- Closes the lower end of a tubular battery plate and carries the plate on the floor support.
- Datum: top of the support, z = 0; y = 0 at the plate's mid-width.
- Support: two upright ribs at y = -38 and +38, about 2.5 mm thick at the top and widening slightly below. The plate must not slide off them sideways.
- Tubes: 19 woven ones, pitch 9.5 mm, bore 8 mm, outside 9 mm, ending at z = 8. The cloth stretches by 5%.
- A 3 mm lead spine ends at z = 12 in the middle of each tube and must stay central.
- Separators of corrugated 0.8 mm sheet touch the tubes on both faces, so nothing may be thicker than 9 mm.
- Load: 40 N down, shared by both ribs, for 15 years in sulphuric acid at up to 50 °C.
- 140,000 a year.

Nineteen tubes are shut in one push, so the part is a single HDPE moulding. HDPE stands the acid and is soft enough for the barbs to strip out of the tool.

A bar 180 x 9 x 3 mm carries 19 stoppers, each 8 mm long. They are 8 mm in diameter with barbs of 8.4 mm. Fully round barbs would stretch the cloth by the 5% it allows, but a tube would swell over them to 8.4 + 2 x 0.5 = 9.4 mm, which is 0.4 mm over the limit. So each stopper has flats, 7.9 mm apart, on the two sides that face the separators. The tube is then 7.9 + 2 x 0.5 = 8.9 mm thick there. The barbs still grip, because the way round them is 26.27 mm against the bore's 25.13 mm, which stretches the cloth by 4.5%. Each stopper has a socket of 2.9 mm for the 3 mm spine, which enters by 4 mm. The socket centres the spine; the barbs hold the bar.

Two feet, 12 mm wide and 3 mm thick, hold the bar 5 mm above the support. Each ends in a fork that opens from 3.5 to 7 mm, so it finds its rib as the plate is lowered and then has about 0.5 mm of play each way. Each foot bears on about 7 mm², so 20 N gives 2.8 MPa, which HDPE can carry for years.

CAD program (CadQuery, mm):

```python
"""Bottom bar. A barbed stopper is driven into each tube; its socket grips and centres the spine's tip.

Here z = 0 is the bar's underside, 5 mm above the top of the support. The prisms are the support's ribs.
"""

import cadquery as cq

DRAFT = 1
EDGE = 0.5
POS_PRISMS = (-38, 38)
FOOT_H = 5
FOOT_W, FORK_H, FORK_W, FORK_MOUTH = 12, 4, 3.5, 7  # each foot straddles its prism
TUBE_D = 9
NEG_T = 4.5
PLATE_W = 180
TUBES = 19
TUBE_PITCH = 9.5
CLOTH = 0.5
TUBE_BORE = TUBE_D - 2 * CLOTH
SPINE_D = 3
BOTTOM_BAR_H, STOPPER_H, SPINE_GRIP, SPINE_FIT = 3, 8, 4, 0.1
BARB = 0.2
BARB_L = 2
FLATS = 7.9  # across the stoppers' sides that face the separators, so that the stretched tubes stay within TUBE_D
STOPPER_TOP = BOTTOM_BAR_H + STOPPER_H


def row(count, pitch):
    return [(i - (count - 1) / 2) * pitch for i in range(count)]


TUBE_PLACES = [(0, y) for y in row(TUBES, TUBE_PITCH)]


def turned(*points):
    """The solid that an outline of (radius, z) sweeps about z."""
    return cq.Workplane("XZ").polyline(points).close().revolve(360, (0, 0, 0), (0, 1, 0))


def forks(prisms):
    """The flared notches by which a plate's feet find their prisms, and keep the plate from sliding across the jar."""
    notch = (
        cq.Workplane("YZ", origin=(0, 0, -FOOT_H))
        .polyline([(-FORK_MOUTH / 2, -FORK_H), (FORK_MOUTH / 2, -FORK_H), (FORK_W / 2, 0), (-FORK_W / 2, 0)])
        .close()
        .extrude(NEG_T / 2, both=True)
    )
    return cq.Workplane("XY").pushPoints([(0, y) for y in prisms]).eachpoint(lambda loc: notch.val().moved(loc))


r, socket, crest = TUBE_BORE / 2, (SPINE_D - SPINE_FIT) / 2, STOPPER_TOP - BARB_L

feet = (
    cq.Workplane("XY")
    .pushPoints([(0, y) for y in POS_PRISMS])
    .rect(BOTTOM_BAR_H, FOOT_W)
    .extrude(-FOOT_H - FORK_H, taper=DRAFT)
)

stopper = turned(
    (socket - EDGE / 2, BOTTOM_BAR_H),
    (r + BARB, BOTTOM_BAR_H),
    (r, crest - EDGE),
    (r + BARB, crest),
    (r - BARB, STOPPER_TOP),
    (socket + EDGE / 2, STOPPER_TOP),
    (socket, STOPPER_TOP - EDGE),
    (socket, STOPPER_TOP - SPINE_GRIP + EDGE),
).intersect(cq.Workplane("XY").box(FLATS, TUBE_D, 3 * STOPPER_TOP))
stoppers = cq.Workplane("XY").pushPoints(TUBE_PLACES).eachpoint(lambda loc: stopper.val().moved(loc))

result = (
    cq.Workplane("XY")
    .workplane(offset=BOTTOM_BAR_H)
    .slot2D(PLATE_W, TUBE_D, 90)
    .extrude(-BOTTOM_BAR_H, taper=DRAFT)
    .union(feet)
    .cut(forks(POS_PRISMS))
    .union(stoppers)
)
```
